Two of these, 40,000 a year, carry the live fittings at the ends of a porcelain insulator on an outdoor fuse cutout. Each is cemented into a cavity on the insulator's axis, 25 mm across and 58 mm deep below the floor of a 26 mm wide slot, with two opposite flutes 16 mm wide, in line with the slot, that reach at least 15.5 mm from the axis at the mouth and 18 mm at the floor; it leaves sideways through the slot and offers a flat face 16 mm above the slot's floor. There an M10 bolt, 67 mm from the axis, holds either a hinge with shoulders 30 mm apart and 2 mm deep, or a latch located by two 4 mm spring pins 59 mm from the axis and 17 mm apart, with a 20 mm washer and nut beneath; the worst load is the fuse holder's fall, estimated at 95 N m on the hinge.

This is a bent bar that must grip cement at one end and present a flat pad at the other. Drop forging in 42CrMo4 makes both from one 20 mm billet, and zinc protects it outdoors.

The rod is 15 mm thick. The fall's 95 N m alone gives 95,000 / 331 mm³ = 287 MPa, less than half the steel's yield of 650.

The root spreads to a spade 29.4 mm wide. It stands in the cavity's flutes, so it can't turn, and the cement above its wide end stops it pulling out.

The pad is 6 mm thick at its tip and thickens to 11 mm toward the rod, where the fall bends it most. A 22 mm wide seat is sunk into the slope so that washer and nut bear flat. It is open toward the tip, so rain runs off.

The pad is weakest across the spring-pin holes. There remain a middle 13 mm wide and 6 mm thick and two rounded edges 9.6 mm thick, together about 135 mm³. The hinge pulls at its bolt and bears on its inner edge, 12 mm nearer the axis; the holes lie 8 mm along, so two thirds of the 95 N m bends the pad there: 63,000 / 135 = 467 MPa. S355 would give way at 355, so the steel is 42CrMo4, quenched and tempered to a yield of at least 650 MPa. The pad then yields at 650 / 467 = 1.39 times the fall, which is only estimated, so a drop test must settle it.

The steel is tempered to no more than 320 HB, so that pickling before the zinc doesn't make it brittle. That takes about 600 °C, so the zinc bath, at 450 °C, doesn't soften it.

Both ends use the same forging, with the spring-pin holes in each. These are drilled after galvanising, because the zinc would close them. At the hinge no pins go in and the holes would hold rain on bare steel, so there they are filled with zinc-rich paint before the hinge goes on.

CAD program (CadQuery, mm):

```python
"""End insert. The origin is on the insulator's axis, 13 mm above the slot's floor; the pad's flat face is at z = 3."""

from math import cos, radians, sin
import cadquery as cq

ROD_D, ROD_BEND, ROOT_LENGTH, ROOT_FLAT, ROOT_T, ROD_DRAFT = 15, 21, 66, 14, 11, 10
PAD_T, PAD_W, PAD_LENGTH, PAD_END = 0.4 * ROD_D, 1.96 * ROD_D, 29, 13
WEDGE_T, WEDGE_W, NUT_SEAT = 11, 31, 22  # the pad thickens toward the rod, to bear the holder's fall; the nut's seat is sunk in it
BOLT_X, BOLT_HOLE = -67, 11
LOCK_PIN_D = 4
DOWELS = [(8, 8.5), (8, -8.5)]


def polar(start, length, angle):
    return start[0] + length * cos(radians(angle)), start[1] + length * sin(radians(angle))


def slot(workplane, width, height):
    x, r = (width - height) / 2, height / 2
    return (
        workplane.moveTo(x, -r)
        .threePointArc((x + r, 0), (x, r))
        .lineTo(-x, r)
        .threePointArc((-x - r, 0), (-x, -r))
        .close()
    )


PAD_TIP = BOLT_X - PAD_END
WEDGE_X, WEDGE_Z, ROD_X = PAD_TIP + PAD_LENGTH, (PAD_T - WEDGE_T) / 2, PAD_TIP + PAD_LENGTH + 1.2 * ROD_D


def make_end_forging():
    root = ROOT_FLAT - ROOT_LENGTH + 1.2 * ROD_D
    # it can neither turn in the cement nor pull out
    spade = (
        cq.Workplane("XY", origin=(0, 0, root))
        .circle(ROOT_T / 2)
        .workplane(offset=-1.2 * ROD_D)
        .ellipse(PAD_W / 2, ROOT_T / 2)
        .loft()
    )
    flat = (
        cq.Workplane("XY", origin=(0, 0, ROOT_FLAT - ROOT_LENGTH))
        .ellipse(PAD_W / 2, ROOT_T / 2)
        .extrude(-ROOT_FLAT)
    )
    # open toward the tip, so that rain runs off
    seat = (
        cq.Workplane("XY", origin=(PAD_TIP, 0, -PAD_T / 2))
        .slot2D(2 * PAD_END + NUT_SEAT, NUT_SEAT)
        .extrude(-PAD_T, taper=-35)
        .faces(">Z")
        .edges()
        .fillet(2)
    )
    path = (
        cq.Workplane("XZ")
        .moveTo(0, -ROOT_LENGTH)
        .lineTo(0, -ROD_BEND)
        .tangentArcPoint((-ROD_BEND, 0), relative=False)
        .lineTo(ROD_X, 0)
    )
    # round, with draft up to the dies' parting
    r, parting = ROD_D / 2, ROD_D / 2 / cos(radians(ROD_DRAFT))
    rod = (
        cq.Workplane("XY", origin=(0, 0, -ROOT_LENGTH))
        .moveTo(*polar((0, 0), r, 90 - ROD_DRAFT))
        .lineTo(0, parting)
        .lineTo(*polar((0, 0), r, 90 + ROD_DRAFT))
        .threePointArc((-r, 0), polar((0, 0), r, 270 - ROD_DRAFT))
        .lineTo(0, -parting)
        .lineTo(*polar((0, 0), r, 270 + ROD_DRAFT))
        .threePointArc((r, 0), polar((0, 0), r, 90 - ROD_DRAFT))
        .close()
        .sweep(path)
    )
    thick = cq.Workplane("YZ", origin=(WEDGE_X, 0, WEDGE_Z))
    neck = cq.Workplane(cq.Plane(origin=(ROD_X, 0, 0), xDir=(0, 0, 1), normal=(1, 0, 0))).circle(ROD_D / 2)
    neck = slot(neck.copyWorkplane(thick), WEDGE_W, WEDGE_T).loft()
    pad = slot(cq.Workplane("YZ", origin=(PAD_TIP, 0, 0)), PAD_W, PAD_T)
    pad = slot(pad.copyWorkplane(thick), WEDGE_W, WEDGE_T).loft()
    return rod.union(spade.union(flat)).union(neck).union(pad).cut(seat)


bolt_hole = cq.Workplane("XY", origin=(BOLT_X, 0, 0)).circle(BOLT_HOLE / 2).extrude(2 * WEDGE_T, both=True)
# drilled after galvanising; at the hinge they are filled with zinc-rich paint
dowel_holes = (
    cq.Workplane("XY", origin=(BOLT_X, 0, 0))
    .pushPoints(DOWELS)
    .circle(LOCK_PIN_D / 2)
    .extrude(2 * WEDGE_T, both=True)
)

result = make_end_forging().cut(bolt_hole).cut(dowel_holes)
```
